Visitors look through this panel at the controls of a small mill. Ten a year.

The frame is upright to a knee and leans back 8 degrees above it. Datum: mid-width on the knee, panel's inner face; lengths run along each face.
- M5 seats: 122 below at x 0 and ±303; 124 above at ±303; 372 above at 0 and ±303.
- Deck: front face 67 behind the knee, underside 410 higher. Foam, 1.5 thick and 4 high, runs along the bottom of that face and must be squeezed.
- Side panels: outer faces at x ±325, front edges 12 behind the datum face.
- Clear pane, 508x314, fixed behind, centred 171 above; lap at least 20.
- Filter mat, 240x64, centred 35 below, needs 5,000 mm² of opening.
- Two snap-in grips for wheeling the machine, cut-outs 92x36, at x ±177, 33 below.

End no more than 175 below the knee.

One folded sheet of 1 mm DC01 follows the frame, so no joint shows. The knee is a bend of 8 degrees. At the top a flange turns back to 1 mm from the deck and squeezes the foam by 0.5 mm. Side flanges, 12 mm deep overall, stiffen the edges and end 1 mm before the side panels. They are cut away round the knee, as a flange running through could not bend there.

The 460 x 266 mm window leaves 24 mm of lap for the pane. Six slots, 100 x 10 mm, open about 5,950 mm² behind the mat. The grips sit 33 mm from the knee, whose fold supports the sheet; their pull still has to be tested.

The sheet ends 155 mm below the knee. It is laser-cut and folded top first, then knee, then sides. Edges are brushed, as it is too large to tumble, and it is powder coated.

The part in build123d (millimetres):

```python
"""Front panel, where it stands in the machine: x runs to the right, y to the back, z up from the floor. The brief's datum is at (0, -427, 260)."""

import math
from collections import namedtuple
from functools import cache
from build123d import *

DOWN = (0, 0, -1)
RIGHT = (1, 0, 0)
BACK = (0, 1, 0)
FRONT = (0, -1, 0)
ON = (Align.CENTER, Align.CENTER, Align.MIN)
PITCH = {3: 0.5, 4: 0.7, 5: 0.8, 6: 1, 8: 1.25, 12: 1.75}
DOWEL_DRILL, REAMER_ROOM = 5.8, 0.5  # the drill before either reamer, and how much deeper it goes
Row = namedtuple("Row", "kind d depth spots way through head sink")


def drilled(d, depth, spots, way=DOWN, through=True):
    return Row("drill", d, depth, spots, way, through, 0, 0)


def grid(xs, ys, zs):
    return [(x, y, z) for x in xs for y in ys for z in zs]


def pair(offset, middle=0):
    return (middle - offset, middle + offset)


def drill(*rows):
    """Cuts rows of holes in the part being built. A blind thread has three pitches of core hole under it."""
    for row in rows:
        with Locations(*[Plane(spot, z_dir=row.way) for spot in row.spots]):
            Cylinder(row.d / 2, row.depth, align=ON, mode=Mode.SUBTRACT)
            if row.head:
                Cylinder(row.head / 2, row.sink, align=ON, mode=Mode.SUBTRACT)
            if row.kind == "tap" and not row.through:
                Cylinder((row.d - PITCH[row.d]) / 2, row.depth + 3 * PITCH[row.d], align=ON, mode=Mode.SUBTRACT)
            if row.kind == "ream":  # the drill's point: at the end of a dowel's way, or under its blind hole
                radius, depth = (row.head / 2, row.sink) if row.through else (DOWEL_DRILL / 2, row.depth + REAMER_ROOM)
                Cylinder(radius, depth, align=ON, mode=Mode.SUBTRACT)
                with Locations((0, 0, depth)):
                    Cone(radius, 0, 0.6 * radius, align=ON, mode=Mode.SUBTRACT)


def pocket(plane, xs, ys, radius, depth):
    """A round-cornered pocket, sunk into the plane."""
    with BuildSketch(plane) as shape:
        with Locations((sum(xs) / 2, sum(ys) / 2)):
            RectangleRounded(xs[1] - xs[0], ys[1] - ys[0], radius)
    extrude(shape.sketch, amount=-depth, mode=Mode.SUBTRACT)


def strip(plane, corners, thickness, radius):
    """The section of a bent sheet. corners is its line on the inside of its bends, which all turn left."""
    with BuildSketch(plane) as section:
        with BuildLine():
            Polyline(*corners)
            offset(amount=thickness, side=Side.RIGHT, kind=Kind.INTERSECTION)
        make_face()
        for corner in corners[1:-1]:
            fillet(section.vertices().sort_by_distance(corner)[1], radius + thickness)
            fillet(section.vertices().sort_by_distance(corner)[0], radius)
    return section.sketch


WIDTH = 650
DEPTH = 720
SKIN = 1  # cabinet sheet
SKIRT_Z, KNEE_Z, LEAN = 105, 260, 8  # the front is upright to the knee and leans back above it
NOSE_Y = -428  # outside of the front, below the knee
SLOPE = math.tan(math.radians(LEAN))
TUBE = 40
SILL_Z = 138  # middle of the bottom ring
RIVET_HEAD = 1
TUBE_IN = TUBE / 2 + RIVET_HEAD  # from a panel to the middle of its tube
INSIDE_X = WIDTH / 2 - SKIN
INSIDE_FRONT = NOSE_Y + SKIN
LEG_X = INSIDE_X - TUBE_IN
SLOPE_SCREWS = (124, 372)  # up the slope from the knee
SLOPE_PLANE = Plane((0, INSIDE_FRONT, KNEE_Z), RIGHT, (0, -1, SLOPE))  # inside of the leaning front; y runs up it
RETURN, BROW_Z = 12, 671  # the front's side flanges; underside of its top flange
WINDOW_X = pair(230)
WINDOW_UP = (38, 304)
GRIP_CUT = (92, 36)
FRONT_GRIPS = grid(pair(177), [NOSE_Y], [227])
VENT, VENTS = (100, 10), grid(pair(61), [NOSE_Y], (205, 225, 245))
PANEL_HOLE = 6.6
EDGE_BREAK = 0.2  # brushed on to the panels' cut edges, as they are too large to tumble
FRONT_LOW_HOLES = drilled(PANEL_HOLE, SKIN, grid((-LEG_X, 0, LEG_X), [NOSE_Y], [SILL_Z]), BACK)
FRONT_HIGH_HOLES = drilled(PANEL_HOLE, SKIN, [tuple(SLOPE_PLANE.from_local_coords(p)) for p in
                                              grid(pair(LEG_X), SLOPE_SCREWS, [SKIN]) + [(0, SLOPE_SCREWS[1], SKIN)]], tuple(-SLOPE_PLANE.z_dir))


def break_edges(panel):
    """Breaks a panel's cut edges on both faces, but for the short ones in the relief of a bend."""
    cuts = [face for face in panel.faces() if any(abs(edge.length - SKIN) < 0.001 for edge in face.edges())]
    chamfer([edge for face in cuts for edge in face.edges() if edge.length > 5 * SKIN], EDGE_BREAK)


@cache
def make_front_panel(brushed=True):
    brow_y = INSIDE_FRONT + (BROW_Z - KNEE_Z) * SLOPE
    slope_l = (BROW_Z - KNEE_Z) / math.cos(math.radians(LEAN))
    flat_x = INSIDE_X - SKIN
    skirt = Plane((0, INSIDE_FRONT, KNEE_Z), RIGHT, FRONT)
    with BuildPart() as panel:
        line = [(-DEPTH / 2 - 1, BROW_Z), (brow_y, BROW_Z), (INSIDE_FRONT, KNEE_Z), (INSIDE_FRONT, SKIRT_Z)]
        extrude(strip(Plane.YZ, line, SKIN, SKIN), amount=flat_x, both=True)
        for face, low, high in ((skirt, SKIRT_Z - KNEE_Z, -2), (SLOPE_PLANE, 2, slope_l - 3)):
            across = Plane(face.from_local_coords((0, low, 0)), RIGHT, face.y_dir)
            for corners in ([(flat_x - 5, 0), (INSIDE_X, 0), (INSIDE_X, RETURN - SKIN)], [(-INSIDE_X, RETURN - SKIN), (-INSIDE_X, 0), (5 - flat_x, 0)]):
                extrude(strip(across, corners, SKIN, SKIN), amount=high - low, dir=face.y_dir)
        pocket(SLOPE_PLANE.offset(SKIN), WINDOW_X, WINDOW_UP, 2, SKIN)
        with BuildSketch(Plane.XZ.offset(-NOSE_Y)):
            with Locations(*[(x, z) for x, _, z in FRONT_GRIPS]):
                RectangleRounded(*GRIP_CUT, 2)
            with Locations(*[(x, z) for x, _, z in VENTS]):
                RectangleRounded(*VENT, 3)
        extrude(amount=-SKIN, mode=Mode.SUBTRACT)
        drill(FRONT_LOW_HOLES, FRONT_HIGH_HOLES)
        if brushed:
            break_edges(panel)
    return panel.part


result = make_front_panel()
```
